Blue LED digits shine through an opening in a white instrument panel; this part covers the opening, hides the display's black case when unlit and takes wiping with ethanol. The panel is crowned to a radius of 600 mm across its width of 111 mm. Measured up the panel from the axis of a 33 mm knob, the opening runs from 20.9 to 40.7 mm and is 68 mm wide; its long edges are arcs of 430 mm radius that sag toward the knob. Above 44.6 mm the panel's middle rounds off. Double-sided tape will hold and seal the part in a recess cut to suit it. Fingers press on it now and then. Quantity: 10,000 a year.

A tinted polycarbonate strip lets lit digits through and hides what is dark behind them. It is cut flat from 1 mm sheet with a steel-rule die, which saves a mould.

The panel is curved one way only, so the flat strip simply bends onto it. The strain is 0.5 / 600, and at 2,400 MPa the stress is 2 MPa: low enough for the tape to hold and for ethanol wiping not to start cracks.

The long edges keep the opening's 430 mm radius and lie 2.5 mm outside it, so the tape has an even land. That puts the lower edge at 18.4 mm, 1.9 mm clear of the knob, and the upper one at 43.2 mm, short of where the panel rounds off.

The strip is 107.4 mm long, far more than the opening needs. It makes one dark band across the panel, and the long ends give the tape most of its area.

The model, in FreeCAD:

```python
"""Window."""

import math

import FreeCAD as App
import Part
from FreeCAD import Vector

CROWN_R = 600
WINDOW_W = 107.4
WINDOW_LOW = 18.4
WINDOW_HIGH = 43.2
WINDOW_BOW = 430
WINDOW_T = 1


def band(width, low, high, bow):
    """A strip between two arcs that sag toward -y."""
    x = width / 2
    sag = bow - math.sqrt(bow**2 - x**2)
    low_left, low_right = Vector(-x, low + sag, 0), Vector(x, low + sag, 0)
    high_left, high_right = Vector(-x, high + sag, 0), Vector(x, high + sag, 0)
    edges = [
        Part.Arc(low_left, Vector(0, low, 0), low_right).toShape(),
        Part.LineSegment(low_right, high_right).toShape(),
        Part.Arc(high_right, Vector(0, high, 0), high_left).toShape(),
        Part.LineSegment(high_left, low_left).toShape(),
    ]
    return Part.Face(Part.Wire(edges))


def crown(depth):
    """All that lies deeper than this under a panel in the XY plane."""
    return Part.makeCylinder(CROWN_R - depth, 400, Vector(0, -200, -CROWN_R), Vector(0, 1, 0))


outline = band(WINDOW_W, WINDOW_LOW, WINDOW_HIGH, WINDOW_BOW)
depth = 0
thickness = WINDOW_T

film = outline.translated(Vector(0, 0, -5)).extrude(Vector(0, 0, 10))
film = film.common(crown(depth))
film = film.cut(crown(depth + thickness))

result = film
Part.show(result)
```
